Housing for a two-pole permanent-magnet motor on farm machines. It holds the magnets and the rear bearing, and closes the magnetic circuit.

By depth from the mouth:
- End bracket: a 56.3 mm spigot, 8 mm long, with an O-ring in it. A 2 mm pin on the bracket's rim, centred 0.4 mm deep, must set the can's angle.
- Magnets: two bonded arcs, 53.9 mm outside, from 25 to 77 mm.
- Anchor plate for two tie bolts: 53.8 mm across, from 90.2 to 93.2 mm, welded in.
- Rear bearing: 22 mm outside, from 95.8 to 102.8 mm, with a 1.2 mm spring washer behind it.

Each side of the wall returns 0.34 mWb. The armature has 0.75 mm of air gap, so bearing and mouth must share an axis. Mud and hosing; 6,000 a year.

The wall is part of the magnet circuit, so it has to be soft steel, and its thickness follows from the flux. Between bracket and end about 84 mm of full wall is left. At 3 mm, 0.34 mWb over 252 mm² averages 1.35 T. It will be higher beside the magnets, so I would not go thinner.

Deep drawing DC01 gives a closed cup with no seam to leak. It is 60 mm outside and 54 inside, with a smaller boss, 25.6 mm across, drawn in the end for the bearing. The outer corners are rounded, 6 mm at the end and 3.5 at the boss.

Drawing alone will not hold the air gap. Mouth and bearing seat are therefore bored in one chucking, to 56.4 and 22 mm, which leaves 1.8 mm of wall at both. The first 1.7 mm of the mouth is wider, so the notch for the pin cannot cut the O-ring. The notch is 2.5 mm wide. Paint follows once the plate is welded in.

The part in build123d (millimetres):

```python
"""Motor can. Its mouth lies at z = -20 and faces up; depth from the mouth runs toward -z."""

from build123d import *

MOTOR_D = 60
BRACKET_L = 20
CAN_SEAT_D = 56.4
CAN_SEAT_L = 8
CAN_NOTCH_W = 2.5
CAN_NOTCH_L = 1.7
BEARING_D = 22
CAN_T, CAN_L, CAN_CORNER, CAN_BOSS_D, CAN_BOSS_L, CAN_BOSS_CORNER = 3, 98.5, 6, 25.6, 8.5, 3.5  # the wall carries the magnets' flux
CAN_FLOOR = -BRACKET_L - CAN_L - CAN_BOSS_L + CAN_T


def half_section(outline, plane=Plane.XZ):
    """The face between an outline's points, to revolve about the plane's upright axis."""
    with BuildSketch(plane) as section:
        Polygon(*[(p[0] / 2, p[1]) for p in outline], align=None)
        for d, z, r in (p for p in outline if len(p) == 3):
            fillet(section.vertices().sort_by_distance((d / 2, z, 0))[0], r)
    return section.sketch.faces()[0] if plane is Plane.XY else section.sketch


def solid(outline):
    """An outline closed through the axis."""
    return [(0, outline[0][1]), *outline, (0, outline[-1][1])]


BRACKET_END = -BRACKET_L - CAN_SEAT_L
CAN_MOUTH = [(CAN_SEAT_D + 0.8, -BRACKET_L), (CAN_SEAT_D + 0.7, -BRACKET_L - CAN_NOTCH_L), (CAN_SEAT_D, -BRACKET_L - CAN_NOTCH_L - 1), (CAN_SEAT_D, BRACKET_END - 0.5),
             (MOTOR_D - 2 * CAN_T - 1, BRACKET_END - 1.5)]


def can_skins(mouth):
    """Inner and outer skin of the drawn can, from a mouth at that height."""
    end, t = -BRACKET_L - CAN_L, CAN_T
    return ([(MOTOR_D - 2 * t, mouth), (MOTOR_D - 2 * t, end + t, CAN_CORNER - t), (CAN_BOSS_D - 2 * t, end + t, 1 + t), (CAN_BOSS_D - 2 * t, CAN_FLOOR, CAN_BOSS_CORNER - t), (0, CAN_FLOOR)],
            [(MOTOR_D, mouth), (MOTOR_D, end, CAN_CORNER), (CAN_BOSS_D, end, 1), (CAN_BOSS_D, CAN_FLOOR - t, CAN_BOSS_CORNER), (0, CAN_FLOOR - t)])


inner, outer = can_skins(-BRACKET_L)
with BuildPart() as can:
    revolve(half_section(inner + outer[::-1]), axis=Axis.Z)
    revolve(half_section(solid([*CAN_MOUTH, (BEARING_D, CAN_MOUTH[-1][1]), (BEARING_D, CAN_FLOOR)])), axis=Axis.Z, mode=Mode.SUBTRACT)
    with Locations((-MOTOR_D / 2, 0, -BRACKET_L)):
        Box(3 * CAN_T, CAN_NOTCH_W, 2 * CAN_NOTCH_L, mode=Mode.SUBTRACT)

result = can.part
```
